Where a racing quadcopter's arm enters its canopy, a fairing must lead three motor wires inside and close the gap around them. Distances run along the arm from the frame's centre and heights from the arm's top. The arm is 9.2 mm wide and 5.5 mm thick. A 2.5 mm plate lies on it out to 28.7 mm and another lies under it out to 38.2 mm. A wire cover, 9.2 mm wide and 4.4 mm high, begins at 39.4 mm and has to be held down at that end. Its top falls evenly from the middle to 1.5 mm at the front edge, but is still 3.5 mm high 1 mm short of the rear edge, so the fairing comes in two hands. The canopy's opening starts at 26.1 mm; it is at least 13.6 mm wide up to a height of 8 mm, then narrows to 10.2 mm at 10.6 mm. The canopy is screwed on last and reaches over the fairing to just under 33 mm. The fairing should fit and come off without tools after a crash, so without unscrewing the canopy. This hand is used twice per craft, or 10,000 a year.

Because the wires, the arm and the cover all run one way, I draw every surface along the arm. The mould then opens in that direction, and the snap barbs need no slides. PA6 suits the clips, which must spread and spring back.

The fairing runs from 26.3 to 43.5 mm. Its inner end is a hump 13.2 mm wide and 10.4 mm high with a 1.2 mm wall, which fills the canopy's opening with at least 0.2 mm to spare at each side. From there it ramps down to a mouth that laps over the wire cover.

The barbs can only sit beyond the lower plate, so they start at 39.4 mm and hook 0.6 mm under each edge of the arm. Further in, the legs stop above the lower plate, and inside 29.4 mm they are cut away to clear the upper one.

Under the canopy the fairing cannot lift, but it can slide: the opening keeps its width outward, while the hump narrows. Once the wire cover is untaped and taken out, 7 mm outward brings the fairing's inner end to 26.3 + 7 = 33.3 mm, clear of the canopy. Then the legs are spread by hand and the fairing lifts off. A new one goes on in the reverse order.

The model, in FreeCAD:

```python
"""Right fairing, for the two arms on the craft's right. x runs out along the arm, y points aft."""

import math
import FreeCAD as App
import Part
from FreeCAD import Vector

ARM_T = 5.5
MIDDLE_T = 2.5
PLAY = 0.2  # round mouldings
CUT_PLAY = 0.3  # to cut edges and the faces of sheet
CORE_DRAFT = 0.7
ARM_W = 9.2
FAIRING_IN, FAIRING_KNEE, FAIRING_OUT = 26.3, 33.2, 43.5
FAIRING_HALF, FAIRING_TOP_HALF, FAIRING_H, FAIRING_SHOULDER = 6.6, 4.9, 10.4, 7.8
FAIRING_WALL, FAIRING_DRAFT = 1.2, 2.2
FAIRING_RAMP = [(FAIRING_KNEE, 0, 10.2), (FAIRING_KNEE, 5, 10.2), (37.8, 0, 6)]
FAIRING_ROOF = [(-FAIRING_HALF, 1.3), (-5.5, 3.4), (0, 6.5), (5.6, 5.6), (FAIRING_HALF, 3.8)]
LEG_IN = 29.4  # the legs begin beyond the middle plate
BARB, BARB_H, LEDGE_W, LEDGE_H = 0.6, 2.6, 1.3, 1.3
COVER_IN = 39.4
COVER_CHANNEL = [(3.3, 0), (3.3, 2), (2.8, 2.8), (0.2, 3.5), (-2.6, 1.8), (-2.6, 0)]  # three 20 AWG phase wires
MOUTH_HALF = ARM_W / 2 + PLAY
COVER_ROOM = [(-MOUTH_HALF, 1.7), (0, 4.8), (3.8, 4), (MOUTH_HALF, 2)]


def lean(angle):
    return math.tan(math.radians(angle))


def both_sides(half):
    return [*half, *[(-x, y) for x, y in reversed(half) if x]]


def above_facet(corners, sink):
    """The space above the plane through three corners, with the plane sunk along its normal."""
    a, b, c = [Vector(*corner) for corner in corners]
    normal = (b - a).cross(c - a)
    normal.normalize()
    if normal.z < 0:
        normal = normal * -1
    place = App.Placement(a - normal * sink, App.Rotation(Vector(0, 0, 1), normal))
    return Part.makeBox(80, 80, 80, Vector(-40, -40, 0)).transformed(place.toMatrix())


def section_wire(section, x, inset=0):
    """A section (y, z), listed anticlockwise, at x along the arm, with every side moved in by inset."""
    corners = [Vector(x, y, z) for y, z in section]
    points = []
    for i, corner in enumerate(corners):
        a = Vector(1, 0, 0).cross(corner - corners[i - 1])
        b = Vector(1, 0, 0).cross(corners[(i + 1) % len(corners)] - corner)
        a.normalize()
        b.normalize()
        points.append(corner + (a + b) * (inset / (1 + a.dot(b))))
    return Part.makePolygon(points + points[:1])


def along_arm(section, start, end, draft):
    """A section (y, z), drawn along the arm from start to end, and shrinking by draft."""
    inset = abs(end - start) * lean(draft)
    return Part.makeLoft([section_wire(section, start), section_wire(section, end, inset)], True, True)


def fairing_hump(wall, start, floor):
    half, shoulder = FAIRING_HALF - wall, FAIRING_SHOULDER - wall * lean(22.5)
    section = both_sides([(half, floor), (half, shoulder), (FAIRING_TOP_HALF - wall * lean(22.5), FAIRING_H - wall)])
    hump = along_arm(section, start, FAIRING_OUT, FAIRING_DRAFT)
    return hump.cut(above_facet(FAIRING_RAMP, wall))


def fairing_skin():
    """The fairing's outside, with the mouth that grips the arm and the wire cover."""
    floor, catch, tip = -ARM_T - BARB_H, -ARM_T - CUT_PLAY, ARM_W / 2 - BARB
    barb = [(MOUTH_HALF, floor - 1), (MOUTH_HALF, floor + 4 * PLAY), (tip, catch - 2 * PLAY), (tip, catch), (MOUTH_HALF, catch)]
    skin = fairing_hump(0, FAIRING_IN, floor)
    roof = along_arm([(-FAIRING_HALF, floor), (FAIRING_HALF, floor), *reversed(FAIRING_ROOF)], FAIRING_IN, FAIRING_OUT, FAIRING_DRAFT)
    skin = skin.fuse(roof).removeSplitter()
    mouth = along_arm([*barb, *reversed(COVER_ROOM), *[(-y, z) for y, z in reversed(barb)]], COVER_IN, FAIRING_OUT + 1, -CORE_DRAFT)
    return skin.cut(mouth)


floor, side = -ARM_T - BARB_H - 1, MOUTH_HALF
ledge = [(side, floor), (side, 0), (side - LEDGE_W, 0), (side - LEDGE_W, LEDGE_H)]
channel = [*ledge, *COVER_CHANNEL[2:4], *[(-y, z) for y, z in reversed(ledge)]]
wide = lambda top: both_sides([(2 * FAIRING_HALF, floor), (2 * FAIRING_HALF, top)])

wire_room = fairing_hump(FAIRING_WALL, FAIRING_IN - 1, LEDGE_H - 3 * PLAY)
wire_room = wire_room.cut(Part.makeBox(20, 40, 40, Vector(COVER_IN - FAIRING_WALL, -20, -20)))

fairing = fairing_skin()
fairing = fairing.cut(along_arm(channel, COVER_IN, FAIRING_IN - 1, -CORE_DRAFT))
fairing = fairing.cut(wire_room)
# The legs stand over the bottom plate and end before the middle plate
fairing = fairing.cut(along_arm(wide(-ARM_T + CUT_PLAY), COVER_IN, FAIRING_IN - 1, -CORE_DRAFT))
fairing = fairing.cut(along_arm(wide(MIDDLE_T + CUT_PLAY), LEG_IN, FAIRING_IN - 1, -CORE_DRAFT))

result = fairing.removeSplitter()
Part.show(result)
```
